The lower half of a small drone's nose carries a tilting camera, a second camera that looks down, and a video board. Datum: craft centre on the ground, nose to -y, z up, mm. The tilting camera is 16 wide, on 4 mm pins along x at y -41.5, z 32.5, with a 1 mm friction ring on each side, and turns from level to straight down. When level, stops on its pins push forward at y -42.7, x 9.95 to 11.45 each side, with 24 N each. A cover closes from above at z 31, and at z 23.6 behind y -42.7, held by 1.4 x 5 screws at (±10.35, -46.2). Frame and shell clamp the tray at (±15.4, -38.9), between z 22.4 and 23.6, with a 1.4 mm screw through each place. The board, 21 x 17, lies at z 19.2, with 1.4 x 4 screws at (8, -21) and (-8, -30.2); a flex is pressed on it at (1.5, -31). The lower camera, 6 x 6, sits at (-4.4, -25.1). The rear enters a chin 23.5 wide inside at y -20, z 12. 200,000 a year.

Everything here is laid in from above, so the tray is an open ABS trough with 1 mm walls, moulded in a straight draw without slides. Solid cheeks beside the camera would be about 3 mm thick behind y -42.7 and again ahead of the cover's screws, and would sink on the outside. So they are cored from above, behind y -42.7 and ahead of y -48.7, leaving walls and floor of about 1 mm; the cover hides both cores. The 2 mm between the step and the screws' holes takes the push of the camera's stops and stays; look for sink outside it on the first mouldings.

A slot 17.5 mm wide takes the 16 mm camera. The 0.75 mm left on each side squeezes the 1 mm friction rings by a quarter. Thin walls beside the slot carry shallow saddles of radius 2.1 for the pins; the cover completes the bearings, so no side core is needed.

A step in each cheek at y -42.7 meets the camera's stops. It faces the push squarely, so the load runs into the cheek and doesn't lift the cover.

Two ears, 1.2 mm thick, fill the clamp between frame and shell. Two screw posts carry the board, and a third backs it where a flex is pressed on. A low fence locates the lower camera over a hole that widens downward, to keep its view clear.

The part in CadQuery (millimetres):

```python
"""Nose tray."""

import math
import cadquery as cq

NOSE_WALL = 1
GAP = 0.1  # at seams
DRAFT = 1
ROTOR_X, ROTOR_Y = 36, 25.5
BELLY_Z = 19
SIDES = (1, -1)
BODY_X, NOSE_Y, TAIL_Y = 13.3, -51.3, 49
BODY_PLAN = [(11.3, NOSE_Y), (12.7, -47), (BODY_X, -41), (BODY_X, 43.4), (7.8, TAIL_Y)]
PILOT_D = 1.1
CLEAR_D = 1.6
DEEP_SINK_D = 2.85
BOSS_D = 2.9
LUG_R = 24.6
NOSE_LUG_ANGLE = 147
BOSS_Z = 23.6
CHIN_Z = 6.5
CHIN_X = 13
CHIN_REAR_Y = -6.6
CHIN_TIP_Y = -36.4
CHIN_FLARE = 0.155
CHIN_TAPER = 0.075
CHIN_WALL = 1.1
TRAY_Z, TRAY_REAR_Y, TRAY_RIM_Z, EAR_D, EAR_T = 12, -18, BOSS_Z, 3.6, 1.2
TRAY_KEEL = [(-28.4, TRAY_Z), (-34.7, 16.3), (-48.4, 22), (-50.4, 25.5), (-51.2, 31)]
CHEEK_X, CHEEK_Z, CHEEK_Y, CHEEK_ROOT_Y, CHEEK_SCREW = 8.75, 31, -42.7, -37, (10.35, -46.2)
SLOT_LOW_Y = -34.7
SLOT_R = 0.7
PIVOT_Y = -41.5
PIVOT_Z = 32.5
PIVOT_D = 4
PIVOT_PLAY = 0.1
FLOW_X = -4.4
FLOW_Y = -25.1
FLOW_W = 6
FLOW_HOLE = 2.2
PROP_D = 1.8
VIDEO_Z = 19.2
VIDEO_SCREWS = [(8, -21), (-8, -30.2)]
FRONT_FLEX = (1.5, -31)


def polar(radius, angle, corner=(1, 1)):
    """A point round one of the rotors."""
    return corner[0] * (ROTOR_X + radius * math.cos(math.radians(angle))), corner[1] * (ROTOR_Y + radius * math.sin(math.radians(angle)))


def tan(angle):
    return math.tan(math.radians(angle))


NOSE_SCREWS = [polar(LUG_R, NOSE_LUG_ANGLE, (side, -1)) for side in SIDES]
CHEEK_SCREWS = [(side * CHEEK_SCREW[0], CHEEK_SCREW[1]) for side in SIDES]


def whole(half):
    """A symmetric outline from its +x half."""
    return [*half, *[(-x, y) for x, y in reversed(half)]]


def moved_in(points, by):
    """An anticlockwise polygon with its sides moved inward."""
    out = []
    for a, b, c in zip([points[-1], *points[:-1]], points, [*points[1:], points[0]]):
        m, n = (cq.Vector(p[1] - q[1], q[0] - p[0], 0).normalized() for p, q in ((a, b), (b, c)))
        shift = (m + n) * (by / (1 + m.dot(n)))
        out.append((b[0] + shift.x, b[1] + shift.y))
    return out


def polygon(points):
    return cq.Wire.makePolygon([cq.Vector(*p) for p in points], close=True)


def prism(points, z0, z1, lean, at, inset=0):
    """An outline, true at height `at`, drawn from z0 to z1; it narrows upward by `lean` degrees."""
    sections = [polygon([(*p, z) for p in moved_in(points, inset + (z - at) * tan(lean))]) for z in (z0, z1)]
    return cq.Workplane(obj=cq.Solid.makeLoft(sections, True))


def block(x0, x1, y0, y1, z0, z1, lean=0, at=0):
    x0, x1 = sorted((x0, x1))
    if lean:
        return prism([(x0, y0), (x1, y0), (x1, y1), (x0, y1)], z0, z1, lean, at)
    return cq.Workplane("XY").box(x1 - x0, y1 - y0, z1 - z0, centered=False).translate((x0, y0, z0))


def across(points, x0, x1):
    """A side view (y, z) drawn along x."""
    return cq.Workplane("YZ", origin=(x0, 0, 0)).polyline(points).close().extrude(x1 - x0)


def post(at, d, z0, z1, lean=0):
    """A round post or core pin, d across at z0, that narrows toward z1."""
    start, way, height = cq.Vector(*at, z0), cq.Vector(0, 0, math.copysign(1, z1 - z0)), abs(z1 - z0)
    if lean:
        return cq.Workplane(obj=cq.Solid.makeCone(d / 2, d / 2 - height * tan(lean), height, start, way))
    return cq.Workplane(obj=cq.Solid.makeCylinder(d / 2, height, start, way))


def turned(points, at):
    """A profile (radius, z) revolved about an upright axis."""
    return cq.Workplane("XZ", origin=(*at, 0)).polyline(points).close().revolve(360, (0, 0, 0), (0, 1, 0))


def both_sides(shape):
    return shape.mirror("YZ", union=True)


def screw_hole(at, start, head, end, sink):
    """A counterbore from `start` to the head's seat, and the clearance hole on to `end`."""
    return turned([(0, start), (sink / 2 + abs(head - start) * tan(0.6), start), (sink / 2, head), (CLEAR_D / 2, head), (CLEAR_D / 2, end), (0, end)], at)


def pilot_hole(at, mouth, floor):
    """With a lead-in for the screw's point."""
    return turned([(0, mouth), (PILOT_D / 2 + 0.2, mouth), (PILOT_D / 2 + 0.02, mouth - 0.25), (PILOT_D / 2 - 0.02, floor), (0, floor)], at)


def chin_x(y, z):
    return CHIN_X + CHIN_FLARE * (z - CHIN_Z) + CHIN_TAPER * (y - CHIN_REAR_Y)


def trough(inset, bottom, radius):
    """The V-sided section of chin and tray, narrowing toward the nose."""
    sections = []
    for y in (-56, 0):
        face = cq.Face.makeFromWires(polygon([(x, y, z) for x, z in whole([(chin_x(y, z) - inset, z) for z in (bottom, 27)])]))
        low_corners = sorted(face.Vertices(), key=lambda v: v.Z)[:2]
        sections.append(face.fillet2D(radius, low_corners).outerWire())
    return cq.Workplane(obj=cq.Solid.makeLoft(sections, True))


def keel(wall=0):
    """The tray in side view; its rear end is open."""
    outline = [(TRAY_REAR_Y - 0.2 + 2 * wall, CHEEK_Z + wall), (TRAY_KEEL[-1][0], CHEEK_Z + wall), *TRAY_KEEL[-2::-1], (TRAY_REAR_Y + 2 * wall, TRAY_Z)]
    return across(moved_in(outline, wall), -20, 20)


# The step in the seam between tray and cover, in side view
cheek_step = [(CHEEK_Y - (z - CHEEK_Z + 2) * tan(0.6), z) for z in (CHEEK_Z, TRAY_RIM_Z)]

camera_slot_below = (
    block(-CHEEK_X, CHEEK_X, -60, SLOT_LOW_Y - 0.15, 5, CHEEK_Z, 0.6, CHEEK_Z)
    .faces(">Y")
    .edges("<X or >X")
    .fillet(SLOT_R)
)

fin = block(CHEEK_X - 1, CHEEK_X + NOSE_WALL, CHEEK_Y - 1, CHEEK_ROOT_Y - 0.3, TRAY_RIM_Z - 3, CHEEK_Z, 0.6, CHEEK_Z)
saddle = cq.Workplane("YZ", origin=(CHEEK_X - 0.3, PIVOT_Y, PIVOT_Z)).circle(PIVOT_D / 2 + PIVOT_PLAY).extrude(3.5)
tray_room = (
    trough(CHIN_WALL + GAP + NOSE_WALL, TRAY_Z + NOSE_WALL, 0.3)
    .intersect(keel(NOSE_WALL))
    .intersect(block(-20, 20, SLOT_LOW_Y - 0.15, 0, 5, CHEEK_Z, -0.6, CHEEK_Z))
    .union(across([(-70, 40), (-70, CHEEK_Z), *cheek_step, (CHIN_TIP_Y + 2, TRAY_RIM_Z), (CHIN_TIP_Y + 3, BELLY_Z), (TRAY_KEEL[0][0] + 2, TRAY_Z + 3), (0, TRAY_Z + 3), (0, 40)], -30, 30))  # inside the chin the sides are low
    .cut(both_sides(fin))
    .cut(camera_slot_below)
    .union(both_sides(saddle))  # saddles of the pivot pins
)

x, y = CHEEK_SCREW
side_slot = block(CHEEK_X - 1, x, y - 1.2, y + 1.2, TRAY_Z, CHEEK_Z - 1.5, 0.6, CHEEK_Z - 1.5).union(
    block(CHEEK_X - 1, x, y - 0.7, y + 0.7, CHEEK_Z - 2, CHEEK_Z)
)  # open toward the camera

half = FLOW_W / 2 + GAP
flow_nest = block(FLOW_X - half, FLOW_X + half, FLOW_Y - half, FLOW_Y + half, TRAY_Z + NOSE_WALL, TRAY_Z + 4)

cheek_plan = whole([*BODY_PLAN[:3], (BODY_X, CHEEK_ROOT_Y)])
bevel = polygon([(x, CHEEK_ROOT_Y + 1, z) for x, z in whole([(BODY_X - 3.6, BELLY_Z - 1.8), (BODY_X + 0.2, BELLY_Z + 3), (BODY_X + 0.2, 40)])])
cheek_front = cq.Workplane(obj=cq.Solid.extrudeLinear(bevel, [], cq.Vector(0, -16, 4)))
# solid cheeks would sink outside: they are cored from above, behind the step and ahead of the screws, where the cover hides it
cheek_room = prism(cheek_plan, BELLY_Z - 2, CHEEK_Z + 1, -0.6, CHEEK_Z, GAP + NOSE_WALL).intersect(
    cheek_front.translate((0, 0, 1.65 * NOSE_WALL))
)  # 1.65 upward is 1 square to the bevel
core_x = CHEEK_X + NOSE_WALL + 0.05
core_behind = (
    block(core_x, BODY_X, CHEEK_Y + 0.05, SLOT_LOW_Y - 0.15 - NOSE_WALL, TRAY_Z, TRAY_RIM_Z + 1, -0.6, CHEEK_Z)
    .intersect(keel(NOSE_WALL))
    .intersect(trough(CHIN_WALL + GAP + NOSE_WALL, TRAY_Z + NOSE_WALL, 0.3).union(cheek_room))
)
core_ahead = (
    block(core_x, BODY_X, NOSE_Y, CHEEK_SCREW[1] - 2.5, TRAY_KEEL[-2][1], CHEEK_Z + 1, -0.6, CHEEK_Z)
    .intersect(keel(NOSE_WALL))
    .intersect(cheek_room)
)

tray = (
    trough(CHIN_WALL + GAP, TRAY_Z - 1, 0.3)
    .cut(block(-20, 20, -60, CHEEK_Y - 5, TRAY_RIM_Z, 40))
    .union(prism(cheek_plan, BELLY_Z - 2, CHEEK_Z + 1, -0.6, CHEEK_Z, GAP).intersect(cheek_front))
    .intersect(keel())
    .cut(tray_room)
    .cut(camera_slot_below)
)
for x, y in NOSE_SCREWS:  # ears, clamped between frame and upper shell
    ear = post((x, y), EAR_D, BOSS_Z - EAR_T, BOSS_Z).union(block(x, x * 0.76, y - 0.9, y + 1.7, BOSS_Z - EAR_T, BOSS_Z))
    tray = tray.union(ear)
tray = tray.cut(both_sides(core_behind)).cut(both_sides(core_ahead))  # after the ears, whose roots would overhang the cores
for at in VIDEO_SCREWS:
    tray = tray.union(post(at, BOSS_D, VIDEO_Z, TRAY_Z, -DRAFT).intersect(keel(0.4)))
tray = tray.union(post(FRONT_FLEX, PROP_D, VIDEO_Z, TRAY_Z, -DRAFT).intersect(keel(0.4)))  # backs the board where the flex is pressed on
fence = FLOW_W / 2 + GAP + NOSE_WALL
tray = (
    tray.union(block(FLOW_X - fence, FLOW_X + fence, FLOW_Y - fence, FLOW_Y + fence, TRAY_Z + 0.3, TRAY_Z + 1.7).intersect(keel(0.4)))
    .cut(flow_nest)
    .cut(both_sides(side_slot))
    .cut(post((FLOW_X, FLOW_Y), FLOW_HOLE, TRAY_Z + NOSE_WALL, TRAY_Z - 1, -20))
)
for at in CHEEK_SCREWS:
    tray = tray.cut(screw_hole(at, TRAY_Z, CHEEK_Z - 1.5, CHEEK_Z, DEEP_SINK_D))
for at in NOSE_SCREWS:
    tray = tray.cut(post(at, CLEAR_D, TRAY_Z, BOSS_Z))
for at in VIDEO_SCREWS:
    tray = tray.cut(pilot_hole(at, VIDEO_Z, VIDEO_Z - 4))

result = tray
```
